This closes the gearbox of a robot vacuum's floating roller and carries one of the frame's two pivots. Measured from the motor's axis, which is also the pivot, and the case's rim, two 2 mm gear pins at x 14.5 and 28.5 stand 2.8 mm proud, and a 5 mm output journal turns at x 48.1. The second pin's gear ends 0.8 mm below the rim, the first pin's gear and the journal's shoulder 0.2 mm below it. The case is rounded with radii of 14, 14.8 and 13.6 mm at x 0, 14.5 and 48.1, has 1.8 mm walls, and has 1.7 mm pilots at (-6, 15), (30, 16.3) and (63.5, 0). It slopes 18.2 degrees down toward the output. The chassis' wall and its cap stand 4.5 to 8 mm above the rim, with a 6.4 mm bearing and a window 18.4 to 26.2 mm behind the pivot, from pivot level to 9.1 mm below. The frame must swing 7 degrees up and 1.2 down, with 0.6 mm of end play at each end, and take 16 N upward at the output; 100,000 a year.

One moulding can be lid, pivot and swing stop, so I use glass-filled nylon for stiffness and wear. The plate is 2 mm thick and follows the case.

A 6 mm trunnion on the motor's axis enters the chassis' bearing, with a 9 mm collar that stops 0.6 mm short of the wall. A second 6 mm peg, 22.7 mm from the pivot, moves in the window and meets its top and bottom at the two ends of the swing. At the upper stop it carries 16 × 48.1 / 22.7 = 34 N. Acting 4.3 mm from the plate, that gives about 7 MPa at its root. Both pegs are cored 2.6 mm to avoid sinks.

A tapered lip 3.6 mm deep finds the case first, and funnelled holes then find the two gear pins, so the cover goes on blind. Small outer bosses close over the pins' ends. A 0.6 mm collar round the second pin keeps its gear clear of the plate.

The model, in build123d:

```python
"""Roller case cover. The origin is on the motor's axis at the case's motor face, so the case's rim is at z = 14; x runs to the output, and z outward."""

import math
from build123d import *

DRAFT = 0.6  # degrees, where a call gives no other draft
VESTIGE = 0.6  # more room where the stub of a gate passes
SMALL_CLEAR = 2.4
SMALL_BOSS = 5
STAGE_1, STAGE_2, STAGE_3 = (0.5, 12, 46), (0.7, 12, 46), (0.8, 12, 44)  # module, teeth of the pinion, teeth of the gear; all three stages serve the robot's wheel drives, and this gearbox takes the first and the second's pinion
IDLER_TEETH = 28  # the roller's gear has as many: 8.9 : 1
STEP_1, STEP_2, STEP_3 = (m * (a + b) / 2 for m, a, b in (STAGE_1, STAGE_2, STAGE_3))
CASE_T, CASE_H, GEAR_PIN, PIN_L, PIN_FOOT = 2, 14, 2, 16, 0.8  # the pins stand in blind holes of case and cover
PIN_BOSS = 4.6
WHEEL_R = 34
AXLE_Z = WHEEL_R
STOP_D = 6
WELL_IN = 96
ROLLER_Y = 23.5
ROLLER_R = 19
FLOAT = 7
IDLER_AT = STEP_1 + STAGE_2[0] * (STAGE_2[1] + IDLER_TEETH) / 2
REACH = IDLER_AT + STAGE_2[0] * IDLER_TEETH
SLOPE = math.degrees(math.asin((AXLE_Z - ROLLER_R) / REACH))
PIVOT_Y = ROLLER_Y - REACH * math.cos(math.radians(SLOPE))
ROLLER_CASE_X, PIVOT_D, FLOAT_AT, END_PLAY = 77.5, 6, 22, 0.6  # the play is at each end
FLOAT_Z = AXLE_Z - STOP_D / 2 - FLOAT_AT * math.sin(math.radians(FLOAT))
ROLLER_CASE = [(0, 0, 14), (STEP_1, 0, 14.8), (REACH, 0, 13.6)]
ROLLER_EARS = [(-6, 15), (30, 16.3), (REACH + 15.4, 0)]


def rect(x0, x1, y0, y1, radius=0):
    with BuildSketch() as sketch:
        with Locations(((x0 + x1) / 2, (y0 + y1) / 2)):
            if radius:
                RectangleRounded(abs(x1 - x0), abs(y1 - y0), radius)
            else:
                Rectangle(abs(x1 - x0), abs(y1 - y0))
    return sketch.sketch


def discs(d, at=((0, 0),)):
    with BuildSketch() as sketch:
        with Locations(*at):
            Circle(d / 2)
    return sketch.sketch


def polygon(*corners):
    """A corner with a third number is rounded by it."""
    points = [c[:2] for c in corners]
    if sum(a[0] * b[1] - a[1] * b[0] for a, b in zip(points, points[1:] + points[:1])) < 0:
        points.reverse()
    with BuildSketch() as sketch:
        Polygon(*points, align=None)
        for x, y, radius in (c for c in corners if len(c) == 3):
            fillet(sketch.vertices().sort_by_distance((x, y, 0))[0], radius)
    return sketch.sketch


def wrap(circles):
    """The edges of a taut band round circles (x, y, r), which are listed counter-clockwise."""
    ways = [math.atan2(b[1] - a[1], b[0] - a[0]) - math.acos((a[2] - b[2]) / math.dist(a[:2], b[:2])) for a, b in zip(circles, circles[1:] + circles[:1])]
    on = lambda c, way: (c[0] + c[2] * math.cos(way), c[1] + c[2] * math.sin(way))
    edges = []
    for k, (circle, after) in enumerate(zip(circles, circles[1:] + circles[:1])):
        middle = ways[k - 1] + (ways[k] - ways[k - 1]) % math.tau / 2
        edges += [Edge.make_three_point_arc(on(circle, ways[k - 1]), on(circle, middle), on(circle, ways[k])), Edge.make_line(on(circle, ways[k]), on(after, ways[k]))]
    return Wire(edges)


def hull(*circles):
    return Sketch([Face(wrap(list(circles)))])


def union(shapes):
    first, *rest = shapes
    return first + rest if rest else first


def polar(radius, degrees, about=(0, 0)):
    return (about[0] + radius * math.cos(math.radians(degrees)), about[1] + radius * math.sin(math.radians(degrees)))


def moved(points, by, turn=0):
    return [polar(math.hypot(x, y), math.degrees(math.atan2(y, x)) + turn, by) for x, y in points]


def taper(height):
    return height * math.tan(math.radians(DRAFT))


def prism(sketch, start, end, draft=DRAFT, axis="Z", corner=0):
    """Has the sketch's size at start and narrows toward end, whose rim is rounded by corner. Along X the sketch is (y, z), along Y it is (x, z)."""
    plane, sign = {"X": (Plane.YZ, 1), "Y": (Plane.XZ, -1), "Z": (Plane.XY, 1)}[axis]
    length, solids = sign * (end - start), []
    for face in sketch.faces():
        solid = Solid.extrude(face, (0, 0, length))
        if draft:
            flanks = [f for f in solid.faces() if f.bounding_box().size.Z > abs(length) / 2]
            solid = solid.draft(flanks, Plane((0, 0, 0), z_dir=(0, 0, length)), draft)
        if corner:
            solid = solid.fillet(corner, solid.edges().filter_by_position(Axis.Z, length - 0.01, length + 0.01))
        solids.append(solid.moved(plane.offset(sign * start).location))
    return Part(solids)


def pad(sketch, start, end, draft=DRAFT, axis="Z", corner=0):
    add(prism(sketch, start, end, draft, axis, corner))


def pocket(sketch, start, end, draft=DRAFT, axis="Z", corner=0):
    add(prism(sketch, start, end, draft, axis, corner), mode=Mode.SUBTRACT)


def round_body(profile, at=(0, 0), arc=360, start=0):
    """A profile of (radius, z) revolved about an upright axis."""
    return Solid.revolve(Plane.XZ * polygon(*profile).face(), arc, Axis.Z).moved(Location((*at, 0), start))


def turned(profile, at=(0, 0), mode=Mode.ADD):
    add(round_body(profile, at), mode=mode)


def bores(d, at, mouth, floor, lead_in=0.3):
    """Straight holes for pins, with a lead-in."""
    add([round_body([(0, mouth), (d / 2 + lead_in, mouth), (d / 2, mouth + math.copysign(lead_in, floor - mouth)), (d / 2, floor), (0, floor)], p) for p in at], mode=Mode.SUBTRACT)


FLOAT_Y = PIVOT_Y + FLOAT_AT


def case_outline(circles, ears, more=0):
    """A gear case's plan with its screw ears."""
    return hull_of(circles, more) + discs(SMALL_BOSS + 1, ears)


def hull_of(circles, more=0):
    return union(hull((a[0], a[1], a[2] + more), (b[0], b[1], b[2] + more)) for a, b in zip(circles, circles[1:]))


def gear_cover(circles, ears, pins, output, journal):
    """A plate whose tapered lip finds the case before its funnelled holes meet the gear pins."""
    pad(case_outline(circles, ears), CASE_H, CASE_H + CASE_T, 0)
    pad((hull_of(circles, -1.9) - hull_of(circles, -3.4)) & rect(-20, STEP_1 - 2, -30, 30), CASE_H, CASE_H - 3.6, 4)
    pad(discs(GEAR_PIN + 2.6, pins), CASE_H + CASE_T, PIN_L + 2 * PIN_FOOT + 0.1, 5)
    pad(discs(PIN_BOSS, pins[1:]), CASE_H, CASE_H - VESTIGE, 5)  # thrust collar, which keeps the gate of the gear off the plate
    for pin, face in zip(pins, (CASE_H, CASE_H - VESTIGE)):
        bores(GEAR_PIN + 0.06, [pin], face, PIN_FOOT + PIN_L + 0.1, 0.5)
    pocket(discs(SMALL_CLEAR, ears), CASE_H, CASE_H + CASE_T, 0)
    bores(journal + 0.3, [output], CASE_H, CASE_H + CASE_T)


def trunnion(at, d, foot, top, collar=0):
    way, tip = math.copysign(1, top - foot), d / 2 - taper(abs(top - foot) - collar)
    profile = [(0, foot), *([(d / 2 + 1.5, foot), (d / 2 + 1.5, foot + way * collar)] if collar else []), (d / 2, foot + way * collar), (tip, top - way * 0.4), (tip - 0.4, top), (0, top)]
    turned(profile, at)


ROLLER_PINS = [(STEP_1, 0), (IDLER_AT, 0)]
in_roller_case = lambda points: moved([(y - PIVOT_Y, z - AXLE_Z) for y, z in points], (0, 0), SLOPE)

with BuildPart() as cover:
    gear_cover(ROLLER_CASE, ROLLER_EARS, ROLLER_PINS, (REACH, 0), 5)
    face, (peg,) = CASE_H + CASE_T, in_roller_case([(FLOAT_Y, FLOAT_Z)])
    trunnion((0, 0), PIVOT_D, face, WELL_IN + 3.6 - ROLLER_CASE_X, WELL_IN - END_PLAY - ROLLER_CASE_X - face)
    trunnion(peg, STOP_D, face, WELL_IN + 3.6 - ROLLER_CASE_X)
    pocket(discs(2.6, [(0, 0), peg]), CASE_H, face + 4, 1)

result = cover.part
```
